A driverless pallet truck turns its drive wheel through a ring gear of 96 teeth, module 3, 20° pressure angle and 22 mm face width, and needs the pinion that drives it at 4:1 on a centre distance of 180 mm. The pinion goes on a gear motor's 20 mm shaft, which reaches 23.5 mm below a 26 mm shoulder, carries a 6 × 6 × 18 mm key standing 2.5 mm proud, and has an M8 thread in its end for a screw with a 24 mm washer; the ring's teeth lie from 1 to 23 mm below that shoulder. It transmits 54 Nm rated and 135 Nm at peak, in both directions at up to 60 rpm, in an open, greased mesh, and 150 are needed a year. The ring swings no more than 95° to each side.

The ratio gives 24 teeth, and module 3 then gives pitch radii of 36 and 144 mm, which add up to 180. At peak the tooth force is 135 Nm / 36 mm = 3.75 kN, and over 22 mm of face, with a form factor of 0.337, the tooth root sees about 170 MPa.

I hob it from 42CrMo4 and harden it, since over the ring's whole swing of 190°, which is 51 teeth, each pinion tooth meets the ring about twice and a ring tooth meets the pinion only once. The teeth are thinned by 0.15 mm for backlash.

The body is 24 mm long. That covers the ring by 1 mm at each side, and it stands 0.5 mm past the shaft's end, so the washer clamps the pinion and not the shaft. The keyway is 2.8 mm deep, and its corners have a 0.5 mm radius so that they don't crack in the quench. Chamfers of 0.5 mm at both ends of the bore ease it onto the shaft.

The part in build123d (millimetres):

```python
"""Steering pinion; Z = 0 is its lower face, and its top, at Z = 24, bears on the shaft's shoulder."""

import math
from build123d import *

SIDES = (-1, 1)  # right, left
LEAD_IN = 0.5
KEY_W = 6
KEY_HUB = 2.8
CUT = Mode.SUBTRACT


def sin(angle):
    return math.sin(math.radians(angle))


def cos(angle):
    return math.cos(math.radians(angle))


def polar(radius, angles, centre=(0, 0)):
    return [(centre[0] + radius * cos(a), centre[1] + radius * sin(a)) for a in angles]


def span(u, v, mode=Mode.ADD):
    with Locations((sum(u) / 2, sum(v) / 2)):
        Rectangle(abs(u[1] - u[0]), abs(v[1] - v[0]), mode=mode)


def turned(profile, grooves=(), plane=Plane.XZ):
    """The section to revolve about Z, from corners (radius, z), less grooves (radius, radius, z, z)."""
    with BuildSketch(plane) as section:
        Polygon(*counter_clockwise(profile), align=None)
        for r0, r1, z0, z1 in grooves:
            span((r0, r1), (z0, z1), CUT)
    return section.sketch


def counter_clockwise(corners):
    area = sum(a[0] * b[1] - a[1] * b[0] for a, b in zip(corners, [*corners[1:], corners[0]]))
    return corners if area > 0 else corners[::-1]


def gear_outline(module, teeth, backlash):
    """Involute teeth of 20 degrees, one of them on +X."""
    pitch = module * teeth / 2
    base, root, tip = pitch * cos(20), pitch - 1.25 * module, pitch + module
    involute = lambda r: math.tan(math.acos(base / r)) - math.acos(base / r)
    half = lambda r: math.degrees((math.pi * module / 2 - backlash) / (2 * pitch) + involute(pitch) - involute(max(r, base)))
    radii = [max(base, root) + (tip - max(base, root)) * k / 4 for k in range(5)]
    point = lambda r, a: polar(r, [a])[0]
    with BuildSketch() as gear:
        with BuildLine():
            for mid in (360 / teeth * k for k in range(teeth)):
                for side in SIDES:
                    Spline(*[point(r, mid + side * half(r)) for r in radii])
                    if root < base:
                        Line(point(root, mid + side * half(root)), point(base, mid + side * half(base)))
                ThreePointArc(point(tip, mid - half(tip)), point(tip, mid), point(tip, mid + half(tip)))
                ThreePointArc(point(root, mid + half(root)), point(root, mid + 180 / teeth), point(root, mid + 360 / teeth - half(root)))
        make_face()
    return gear.sketch


GEAR_B = 22
MODULE = 3
PINION_TEETH = 24
BACKLASH = 0.15
PINION_B = GEAR_B + 2
KEYWAY_R = 0.5  # keeps the pinion from cracking in the quench
PINION_R = MODULE * (PINION_TEETH / 2 + 1)
PINION_PROFILE = [(10 + LEAD_IN, 0), (PINION_R, 0), (PINION_R, PINION_B), (10 + LEAD_IN, PINION_B), (10, PINION_B - LEAD_IN), (10, LEAD_IN)]

with BuildPart() as pinion:
    revolve(turned(PINION_PROFILE), Axis.Z)
    extrude(gear_outline(MODULE, PINION_TEETH, BACKLASH), amount=PINION_B, mode=Mode.INTERSECT)
    with BuildSketch():
        span((0, 10 + KEY_HUB), (-KEY_W / 2, KEY_W / 2))
        fillet(vertices().group_by(Axis.X)[-1], KEYWAY_R)
    extrude(amount=PINION_B, mode=CUT)

result = pinion.part
```
